Hold down the mower's battery. It weighs 5.6 kg, stands on the steel deck, and must stay put on 40° slopes and through jolts of 5 g in any direction.

Take the deck's top, under the battery's middle, as datum. The battery is 181 mm long, 77 wide and 167 high, and may come 1 mm wider. Its terminals stand on top, 72 mm either side of the middle. Lugs on the deck already stop it lengthwise, so widthwise and upward are yours. The deck has M6 threads 62.5 mm either side of the middle, across the battery's width. A foam pad for the top is in stock; it should end up squeezed to 4 mm.

Some acid mist, plenty of water. The battery is changed in the field. 300 a year.

A hoop over the battery's middle holds it upward and widthwise at once, and keeps well away from both terminals. Two screws free it.

Inside it is 78 mm wide, for the battery and its 1 mm, and 171 mm high, which squeezes the pad to 4 mm. The feet turn outward, with 6.6 mm holes over the deck's threads.

The worst jolt is sideways: 5.6 kg at 5 g is 275 N at half height, and the battery tries to tip over its lower edge. One leg then pulls with 275 × 84/78 = 296 N. Its screw is 22 mm away, so the foot bends with 6.5 N·m. Flat bar of 30 × 3 mm has 45 mm³, but at the screw the 6.6 mm hole leaves 35 mm³. That gives 186 MPa, and mild steel, which yields at 235 MPa, takes that.

That is a stock section, so it needs only cutting, four bends and two holes, without any tool of its own. Powder coat keeps acid and water off the steel.

CAD program (build123d, mm):

```python
"""Battery strap."""

import math
from build123d import *

CLEAR = {3: 3.4, 4: 4.5, 5: 5.5, 6: 6.6, 8: 9, 10: 11, 12: 13.5}
PAD_H = 4
BATTERY_SIZE = (181, 77, 167)
BATTERY_PLAY = 1
BATTERY_STRAP_W = 30
BATTERY_STRAP_T = 3


def sin(angle):
    return math.sin(math.radians(angle))


def tan(angle):
    return math.tan(math.radians(angle))


def bent_path(points, radii, closed=False):
    """Lines through the points, each corner rounded to its radius."""
    points, runs = [Vector(p) for p in points], []
    for k, (p, r) in enumerate(zip(points, radii)):
        if not r:
            runs.append((p, None, p))
            continue
        a, b = (points[k - 1] - p).normalized(), (points[(k + 1) % len(points)] - p).normalized()
        half = a.get_angle(b) / 2
        runs.append((p + a * (r / tan(half)), p + (a + b).normalized() * (r / sin(half) - r), p + b * (r / tan(half))))
    edges = []
    for k, (start, middle, end) in enumerate(runs):
        if middle is not None:
            edges.append(Edge.make_three_point_arc(start, middle, end))
        after = runs[(k + 1) % len(runs)][0]
        if (closed or k < len(runs) - 1) and (after - end).length > 1e-6:
            edges.append(Edge.make_line(end, after))
    return Wire(edges)


BATTERY_FOOT = BATTERY_SIZE[1] / 2 + 24


def battery_strap_path():
    y, foot, top = (BATTERY_SIZE[1] + BATTERY_PLAY + BATTERY_STRAP_T) / 2, BATTERY_STRAP_T / 2, BATTERY_SIZE[2] + PAD_H + BATTERY_STRAP_T / 2
    half = [(0, BATTERY_FOOT + 11, foot), (0, y, foot), (0, y, top)]
    return bent_path([*half, *((0, -p[1], p[2]) for p in half[::-1])], [0, 5, 5, 5, 5, 0])


path = battery_strap_path()
with BuildPart() as strap:
    with BuildSketch(Plane(path @ 0, x_dir=(1, 0, 0), z_dir=path % 0)):
        Rectangle(BATTERY_STRAP_W, BATTERY_STRAP_T)
    sweep(path=path)
    with Locations((0, -BATTERY_FOOT), (0, BATTERY_FOOT)):
        Hole(CLEAR[6] / 2)

result = strap.part
```
